- Still outer ring of a cycloidal reducer that turns a welding positioner. 200 a year.
- Datum: its rear face, with distances toward the output.
- Holds 30 hardened pins, 12 × 36 mm, on a 206 mm circle between 26 and 63 mm. Discs push them outward and sideways from inside.
- Two main bearings, 220 mm outside and 20 mm wide, lie against the ends of that zone, the rear one over a 0.5 mm shim. A 220 × 10 mm seal lies from 84 to 94 mm.
- The rear 30 mm sits in a 272 mm housing bore. A cover with a 220 mm register, 5 mm deep, closes the rear; it has room for M10 screws on a 252 mm circle, except at the bottom.
- Torque 1,570 N m lasting, 2,450 N m peak; up to 2.8 kN on one pin.
- Grease-filled, with an outlet at the bottom.

Bearings and pins must share one axis, so everything is cut in a single turned ring of 42CrMo4. Both bearing bores are 220 mm, with a 203 mm land between them.

The pin grooves are reamed 12 mm holes whose centres lie 1.5 mm outside the land's surface. Their mouths are then about 11.5 mm wide, and a pin can't fall inward. The grooves' outermost point, at 109 mm radius, is inside the bearing bores' 110, so the reamer runs straight through. The front bearing's ring and the rear one's shim afterwards stop the pins endwise.

The rear is 271.8 mm across and slides into the housing. The nose narrows to 234 mm, which leaves 7 mm round the front bearing. Scallops separate the screw bosses.

Fourteen M10 threads take the torque: 2,450 / (14 × 0.126) = 1.4 kN each. An O-ring groove seals the rear face, and a plugged drain passes between the two lowest pins.

CAD program (FreeCAD, mm):

```python
"""Pin case. Its rear face is at z = 90, the output is toward -z, and y is up."""

from math import cos, hypot, radians, sin
import FreeCAD as App
import Part
from FreeCAD import Vector

TAP_DRILL = {5: 4.2, 6: 5, 8: 6.8, 10: 8.5, 12: 10.2, 16: 14, 20: 17.5}
PLUG_D = 10
PLUG_PITCH = 1
PLUG_DEPTH = 12
ARCH_FRONT = 60
ARCH_SEAT = 90


def polar(r, angle):
    return r * cos(radians(angle)), r * sin(radians(angle))


def circle_of(r, angles):
    return [polar(r, a) for a in angles]


PINS = 30
PIN_CIRCLE_R = 103
PIN_D = 12
PIN_PLACES = circle_of(PIN_CIRCLE_R, range(0, 360, 360 // PINS))
MAIN_BEARING = (180, 220, 20)  # bore, outside, width
MAIN_SEAT = MAIN_BEARING[1]
NEEDLE_CAGE = (30, 40, 18)  # bore, outside, width of the discs' bearings: two widths and 1 mm make the pins' zone
SEAL_Z, FRONT_BEARING_Z = -4, 7
LAND_FRONT = FRONT_BEARING_Z + MAIN_BEARING[2]
LAND_BACK = LAND_FRONT + 2 * NEEDLE_CAGE[2] + 1
LAND_MID, LAND_D = (LAND_FRONT + LAND_BACK) / 2, 203
CASE_FRONT, CASE_D, CASE_NOSE_D, CASE_BOSS_FRONT = SEAL_Z - 1, 272, 234, 34
CASE_SCREW_R, CASE_BOSS_ANGLES = 126, [11.25 + 22.5 * k for k in range(16)]
CASE_SCREWS = circle_of(CASE_SCREW_R, [a for a in CASE_BOSS_ANGLES if abs(a - 270) > 20])
CASE_SCREW_DEPTH, CASE_PLAY = 19, 0.2
DRAIN_D, DRAIN_R = 5, (CASE_D - CASE_PLAY) / 2  # the grease outlet: at the bottom, between two pins
CASE_RING, CASE_GROOVE_WIDTH, CASE_GROOVE_DEPTH = (226, 2.5), 3.4, 1.9  # O-ring: bore, cord


def chamfered(points):
    """A turned outline from (diameter, z) or (diameter, z, chamfer), as (radius, z)."""
    out = []
    for i, (d, z, *size) in enumerate(points):
        if not size:
            out.append((d / 2, z))
            continue
        for d2, z2, *_ in (points[i - 1], points[(i + 1) % len(points)]):
            share = size[0] / hypot((d2 - d) / 2, z2 - z)
            out.append(((d + (d2 - d) * share) / 2, z + (z2 - z) * share))
    return out


def turned(points):
    corners = [Vector(r, 0, z) for r, z in chamfered(points)]
    face = Part.Face(Part.makePolygon(corners + corners[:1]))
    return face.revolve(Vector(0, 0, 0), Vector(0, 0, 1), 360)


def drill(shape, points, d, start, end):
    return shape.cut([Part.makeCylinder(d / 2, end - start, Vector(x, y, start)) for x, y in points])


def ring_groove(ring, width, z, depth):
    middle = ring[0] + ring[1]
    return [(middle - width, z), (middle + width, z), (middle + width, z - depth), (middle - width, z - depth)]


CASE_OUTSIDE = [(CASE_NOSE_D, CASE_FRONT, 4), (CASE_NOSE_D, CASE_BOSS_FRONT), (CASE_D - CASE_PLAY, CASE_BOSS_FRONT, 1), (CASE_D - CASE_PLAY, ARCH_SEAT, 0.5)]


def case_inside(land):
    return [(MAIN_SEAT, CASE_FRONT, 0.8), (MAIN_SEAT, LAND_FRONT), (land, LAND_FRONT), (land, LAND_BACK), (MAIN_SEAT, LAND_BACK), (MAIN_SEAT, ARCH_SEAT, 0.8)]


SCALLOP_R = 18
SCALLOPS = circle_of(CASE_NOSE_D / 2 + SCALLOP_R, [a + 11.25 for a in CASE_BOSS_ANGLES if a + 11.25 != 270])

case = turned(CASE_OUTSIDE + case_inside(LAND_D)[::-1])
case = drill(case, SCALLOPS, 2 * SCALLOP_R, CASE_BOSS_FRONT, ARCH_FRONT - 2)
case = drill(case, PIN_PLACES, PIN_D, LAND_FRONT, LAND_BACK)
case = case.cut(turned(ring_groove(CASE_RING, CASE_GROOVE_WIDTH, ARCH_SEAT, CASE_GROOVE_DEPTH)))
case = drill(case, CASE_SCREWS, 10, ARCH_SEAT - CASE_SCREW_DEPTH, ARCH_SEAT)
case = drill(case, CASE_SCREWS, TAP_DRILL[10], CASE_BOSS_FRONT, ARCH_SEAT)
for d, depth in ((PLUG_D, PLUG_DEPTH), (PLUG_D - PLUG_PITCH, PLUG_DEPTH + 3), (DRAIN_D, DRAIN_R - LAND_D / 2 + 1)):
    # each starts 1 mm outside the case
    case = case.cut(Part.makeCylinder(d / 2, depth + 1, Vector(0, -DRAIN_R - 1, LAND_MID), Vector(0, 1, 0)))

result = case
Part.show(result)
```
